A robot sweeper's electronics need a dust-protected housing, open at the front for a lid. Positions (u, v) run from the middle of its back, in mm.

- Frame behind: M5 at (±120, ±180).
- M4 feet, paired vertically, as middle and pitch: computer (80, 112) 52; contactors (-60, 22), (-60, -44) 16; resistor (-98, -44) 16; relay (-134, -8) 56; traction driver (88, -120) 32; motor drivers (-30, -120), (-116, -120) 32.
- Contents reach u ±158 and v ±160, and stand up to 42 high. Leads cross above them, up to 92 from the back.
- Boards on 10 mm press-in standoffs, 4.2 holes: u -152, -82, -12 at v 61, 155; u -28, 62, 152 at v -61, 45.
- A snap-in cable plate, 264 x 34, in each side, centred 72 from the back.
- A 2 mm lid rim is welded on in front.
- 57 W inside, no fan; hall up to 35 °C; 200 a year.
- The box stands inside the sweeper's plastic body, which has about 2 m² of skin round it and only small vents.

No air may pass, so the walls must shed the heat. That points to aluminium: 1.5 mm 5052 sheet, laser-cut as one blank, bent up on four sides and welded at the corners.

The contents need 316 mm of width, and 340 leaves room for the bends. The frame's screws at v ±180 set the height at 400. Leads at 92 mm set the depth: the walls are 98 mm high, and the rim makes it 100.

Back, front and sides add up to 0.42 m². At about 7.5 W/m²K, 57 W warms the box some 18 K over the air round it. That air is inside the body: 2 m² of skin, with 7.5 W/m²K on each face, passes about 7.5 W/K, so 57 W warms it some 8 K over the hall. That makes about 61 °C on the hottest day, still to be tested, as the suction fan's motor warms the same air and the vents cool it. Black powder coat helps it radiate.

All holes are cut in the flat. The cable openings have 8 mm corners and lie toward the front, above the units, so that leads run straight out over them.

The model, in build123d:

```python
"""Electronics box. Sealed against dust: its walls and lid are coated matt black, and give off the heat of what stands inside."""

from build123d import *

SIDES = (-1, 1)  # left and right, seen from the front
THIN = 2
LIGHT = 1.5
PEG_D = 4.2
RUNG_Z = (800, 1160)
CASE = (340, 400, 100)
CASE_Z = 980
ENTRY = (264, 34)
ENTRY_DEPTH = 72
STANDOFF = 10
BOARD_T = 1.6
UNITS = {"Computer": ((80, 112), (150, 96, 40)), "Contactor": ((-60, 22), (48, 60, 42)), "Precharge resistor": ((-98, -44), (22, 60, 22)), "Safety relay": ((-134, -8), (45, 100, 42)),
         "Traction driver": ((88, -120), (140, 76, 28)), "Motor driver": ((-30, -120), (72, 76, 28))}
DRIVER_PITCH, CONTACTOR_PITCH = 86, 66
BOARDS = {"Controller": ((-82, 108), (150, 104)), "Distribution": ((62, -8), (190, 116))}
X = Vector(1, 0, 0)
Y = Vector(0, 1, 0)
DOWN = (Align.CENTER, Align.CENTER, Align.MAX)
CUT, FLIP = Mode.SUBTRACT, Rot(180, 0, 0)
CLEAR = {3: 3.4, 4: 4.5, 5: 5.5, 6: 6.6, 8: 9, 10: 11}  # clearance holes, ISO 273


def seat(at, way, across=None):
    """A place on a face, with its z axis pointing out of the work."""
    return Location(Plane(at, x_dir=across, z_dir=way))


def shifted(seats, by):
    return [s * Pos(0, 0, by) for s in seats]


def behind(seats, grip):
    """The places of the nuts on the far side of a grip."""
    return [s * FLIP for s in shifted(seats, -grip)]


def within(frames, seats):
    return [f * s for f in frames for s in seats]


def drill(seats, d, depth, over=0):
    """Holes into the part being built, from the seats inward."""
    with Locations(*shifted(seats, over)):
        Cylinder(d / 2, depth + over, align=DOWN, mode=CUT)


def outline(plane, points, radius=0):
    with BuildSketch(plane) as s:
        Polygon(*points, align=None)
        if radius:
            fillet(s.vertices(), radius)
    return s.sketch


def symmetric(points):
    """The right half of an outline, completed by its mirror image."""
    return [*points, *((-u, v) for u, v in reversed(points))]


def window(plane, middle, size, radius):
    with BuildSketch(plane) as s:
        with Locations([middle]):
            RectangleRounded(*size, radius)
    return s.sketch


def bent(plane, points, t, radius=None):
    """The section of a bent sheet, from the corners of its middle line."""
    with BuildSketch(plane) as s:
        with BuildLine():
            FilletPolyline(*points, radius=(radius or t + (t >= 3)) + t / 2)
        trace(line_width=t)
    return s.sketch


CASE_SCREWS = [Pos(s * 120, z - CASE_Z, LIGHT) for s in SIDES for z in RUNG_Z]
ENTRIES = [seat((-s * CASE[0] / 2, 0, ENTRY_DEPTH), -s * X, Y) for s in SIDES]
UNIT_AT = {name: [Pos(*middle, LIGHT)] for name, (middle, size) in UNITS.items()}
UNIT_AT["Motor driver"].append(Pos(-DRIVER_PITCH, 0, 0) * UNIT_AT["Motor driver"][0])
UNIT_AT["Contactor"].append(Pos(0, -CONTACTOR_PITCH, 0) * UNIT_AT["Contactor"][0])
UNIT_FEET = {name: behind([Pos(0, s * (size[1] / 2 - 22), 0) for s in SIDES], 0) for name, (middle, size) in UNITS.items()}
UNIT_SCREWS = [s for name in UNITS for s in shifted(within(UNIT_AT[name], UNIT_FEET[name]), LIGHT)]
BOARD_AT = {name: Pos(*middle, STANDOFF) for name, (middle, size) in BOARDS.items()}
BOARD_HOLES = {name: [Pos(a * (w / 2 - 5), b * (h / 2 - 5), BOARD_T) for a in (-1, 0, 1) for b in SIDES] for name, (middle, (w, h)) in BOARDS.items()}
BOARD_SCREWS = [BOARD_AT[name] * hole for name in BOARDS for hole in BOARD_HOLES[name]]

# Its corners are welded shut, which isn't drawn
(w, h, depth), mid = CASE, LIGHT / 2
with BuildPart() as p:
    for plane, half, length in ((Plane.XZ, w / 2, h / 2), (Plane.YZ, h / 2, w / 2)):
        extrude(bent(plane, symmetric([(mid - half, depth - THIN), (mid - half, mid)]), LIGHT), length - 2 * LIGHT, both=True)
        for s in SIDES:
            extrude(outline(plane, [(s * u, z) for u, z in ((half, 2 * LIGHT), (half, depth - THIN), (half - LIGHT, depth - THIN), (half - LIGHT, 2 * LIGHT))]), length - LIGHT - 0.2, both=True)
    drill(CASE_SCREWS, CLEAR[5], LIGHT)
    drill(UNIT_SCREWS, CLEAR[4], LIGHT)
    drill(shifted(BOARD_SCREWS, LIGHT - STANDOFF - BOARD_T), PEG_D, LIGHT)
    for entry in ENTRIES:
        extrude(window(Plane(entry), (0, 0), ENTRY, 8), -LIGHT, mode=CUT)

result = p.part
```
